Inside a robot hand's palm, one part must carry both the shaft on which the thumb swings and the tail of the servo that swings it. It stands on a seat on the palm's frame, 6.4 mm wide in x and running from about y -25 to 29. Its origin lies on that seat, midway across the width and on the palm's centre line. Here x points to the fingers, y to the thumb and z up from the seat.

The 4 mm shaft lies along x at y 23.5, z 16, and stands still while the thumb's yoke turns 75° on it. The yoke's bearing flanges leave x -1.25 to 7.35 free. The servo's tail eye, 4 mm thick with a radius of 2.7 mm, turns on a 2.5 mm pin along x at (11.8, -30.1, 13.4) and pulls or pushes with up to 384 N. A return spring hooks on a 2 mm pin at y -25, z 4, on the wrist side. Wires are clamped on top between y 3.2 and 18. M3 screws come up through the frame at y -19, 0 and 23.5. In front of the seat stand the tail brackets of the finger servos, from x 3.5 on and up to z 5.8. The side of the little finger's bracket runs from (3.5, -22.2) to (9.5, -22.8) in x and y, and that of its servo from (9.7, -25.4) to (15.8, -25.9), up to z 8.2. 50 a year.

Shaft and servo tail push against each other with 384 N, so I put both in one piece and let the frame below stiffen it. It is milled from 6061, mostly from above. Shaft bore and pin holes are drilled and reamed in a jig.

The base is a beam 6.4 mm wide and 8.3 mm high along the seat, tapped for the three M3 screws. At the thumb's end a post 8.5 mm thick fits between the bearing flanges with 0.1 mm to spare. It holds the shaft in a 3.98 mm press bore with 3.3 mm of metal round it.

At the other end the beam turns toward the fingers, because the servo lies 11.8 mm off the seat's middle. A fork there has a 4.2 mm gap and two 1.9 mm cheeks. Its pin bears with 384 / (2 × 1.9 × 2.5) = 40 MPa. The inside of the bend passes the little finger's bracket with only 0.15 mm to spare, so that corner is filed back if the two touch. Beside the post the beam rises to a flat ledge for the wire clamp, with an M2 thread.

CAD program (build123d, mm):

```python
"""Thumb bulkhead. It carries the swing shaft at one end and the swing servo's tail at the other.

The axes point as in the brief, but the brief's origin on the seat lies at (47.5, 0, -6) here.
"""

import math
from collections import namedtuple
from build123d import *

PIN_D = 2
PIVOT_D = 2.5
PRESS = 0.02
PIVOT_FIT_D = PIVOT_D - PRESS
LEAD_IN = 0.3
PITCHES = {1.6: 0.35, 2: 0.4, 2.5: 0.45, 3: 0.5, 4: 0.7}
WALL_X = (44.3, 50.7)
PAD_TOP = -6
FORK_R = 2.5
CLEVIS_W = 8
CLEVIS_GAP = 4.2
CLEVIS_FLOOR = 3.2
SWING_Y = 23.5
SWING_Z = 10
SWING_X = 59.3
SWING_TAIL = (-30.1, 7.4)
POST_X, POST_R, BULKHEAD_TOP = (46.3, 54.8), 5.3, 2.3
ARM_PLAN = [(44.3, -29.8, 2), (53, -32.6, 6), (63.3, -32.6), (63.3, -26.6), (56.5, -26.2, 4), (50.7, -22.9, 2.6)]  # the arm that holds the swing servo's tail
BULKHEAD_SCREWS = (-19, 0, 23.5)
CLAMP_Y = (3.2, 18)
CLAMP_SCREW_Y = 9.1
GUARD_Z = 5
SHAFT_D = 4
SWING_HOOK = (-25, -2)
SWING_SPRING_X = 42.1
HOOK_AT = 4.8
X = Vector(1, 0, 0)
Z = Vector(0, 0, 1)
CUT = Mode.SUBTRACT
Bore = namedtuple("Bore", "at along d depth kind blind", defaults=("drill", False))


def outline(corners, inset=0):
    """A polygon of corners (x, y) or (x, y, radius), moved inward by inset."""
    points = [complex(*c[:2]) for c in corners]
    way = math.copysign(1, sum((a.conjugate() * b).imag for a, b in zip(points, points[1:] + points[:1])))
    inward = [way * 1j * (b - a) / abs(b - a) for a, b in zip(points, points[1:] + points[:1])]
    points = [p + inset * (m + n) / (1 + (m.conjugate() * n).real) for p, m, n in zip(points, inward[-1:] + inward, inward)]
    with BuildSketch(mode=Mode.PRIVATE) as sketch:
        Polygon(*[(p.real, p.imag) for p in points][::int(way)], align=None)
        for p, corner in zip(points, corners):
            if len(corner) > 2:
                fillet(sketch.vertices().sort_by_distance((p.real, p.imag, 0))[0], max(corner[2] - inset, 0.3))
    return sketch.sketch


def block(x0, x1, y0, y1, z0, z1):
    return Solid.make_box(abs(x1 - x0), abs(y1 - y0), abs(z1 - z0), Plane((min(x0, x1), min(y0, y1), min(z0, z1))))


def rod(at, along, d, length):
    return Solid.make_cylinder(d / 2, length, Plane(origin=at, z_dir=along))


def pilot(bore):
    """Diameter and full depth of the drill that starts a bore."""
    if bore.kind == "tap":
        return round(bore.d - PITCHES[bore.d], 2), bore.depth + (2 if bore.blind else 4) * PITCHES[bore.d]
    if bore.kind == "ream":
        return round(bore.d - 0.2, 1), bore.depth + (0.6 if bore.blind else 1.2)
    return bore.d, bore.depth


def cutters(bores):
    """What the drills, reamers and taps take away."""
    solids = []
    for b in bores:
        plane = Plane(origin=b.at, z_dir=b.along)
        if b.kind == "countersink":
            solids.append(Solid.make_cone(b.d / 2, 0, b.d / 2, plane))
            if b.depth:
                solids.append(rod(b.at, -b.along, b.d, b.depth))
            continue
        solids.append(rod(b.at, b.along, b.d, b.depth))
        if b.blind:
            d, depth = pilot(b)
            solids += [rod(b.at, b.along, d, depth)] * (d < b.d) + [Solid.make_cone(d / 2, 0, 0.3 * d, plane.offset(depth))]
    return solids


def chamfered(bore):
    """A through bore with a lead-in at both ends."""
    return [bore, *(Bore(Vector(bore.at) + bore.along * depth, bore.along * way, bore.d + 2 * LEAD_IN, 0, "countersink") for depth, way in ((0, 1), (bore.depth, -1)))]


def pin_seat(at, along, d, depth, blind=False):
    """A reamed hole with a lead-in on the side from which its pin is pressed."""
    return chamfered(Bore(at, along, d, depth, "ream", blind))[:2]


BULKHEAD_MID_X = sum(WALL_X) / 2
FORK_X = (SWING_X - CLEVIS_W / 2, SWING_X + CLEVIS_W / 2)
BULKHEAD_BORES = [
    *pin_seat((POST_X[1], SWING_Y, SWING_Z), -X, SHAFT_D - PRESS, POST_X[1] - POST_X[0]), *pin_seat((FORK_X[1], *SWING_TAIL), -X, PIVOT_FIT_D, CLEVIS_W),
    Bore((WALL_X[0], *SWING_HOOK), X, PIN_D, SWING_SPRING_X + HOOK_AT - WALL_X[0], blind=True),
    Bore((BULKHEAD_MID_X, CLAMP_SCREW_Y, GUARD_Z), -Z, 2, 4, "tap", True),
    *(Bore((BULKHEAD_MID_X, y, PAD_TOP), Z, 3, BULKHEAD_TOP - PAD_TOP, "tap", y > CLAMP_Y[0]) for y in BULKHEAD_SCREWS),
]

(y, z), r = SWING_TAIL, FORK_R
near, far, top = SWING_Y - POST_R, SWING_Y + POST_R, SWING_Z + POST_R
with BuildPart() as bulkhead:
    extrude(Plane.XY.offset(PAD_TOP) * outline([(WALL_X[1], far), (WALL_X[0], far), *ARM_PLAN]), amount=BULKHEAD_TOP - PAD_TOP)
    add(block(*WALL_X, CLAMP_Y[0], far, BULKHEAD_TOP, GUARD_Z))
    extrude(Plane.YZ.offset(POST_X[0]) * outline([(near, BULKHEAD_TOP), (far, BULKHEAD_TOP), (far, top, POST_R), (near, top, 1)]), amount=POST_X[1] - POST_X[0])
    with BuildSketch(Plane.YZ.offset(FORK_X[0])):
        with Locations(SWING_TAIL):
            Circle(r)
            Rectangle(2 * r, z - BULKHEAD_TOP, align=(Align.CENTER, Align.MAX))
    extrude(amount=CLEVIS_W)
    with Locations((SWING_X, y, z)):
        Box(CLEVIS_GAP, 4 * r, 2 * CLEVIS_FLOOR, mode=CUT)
    add(cutters(BULKHEAD_BORES), mode=CUT)

result = bulkhead.part
```
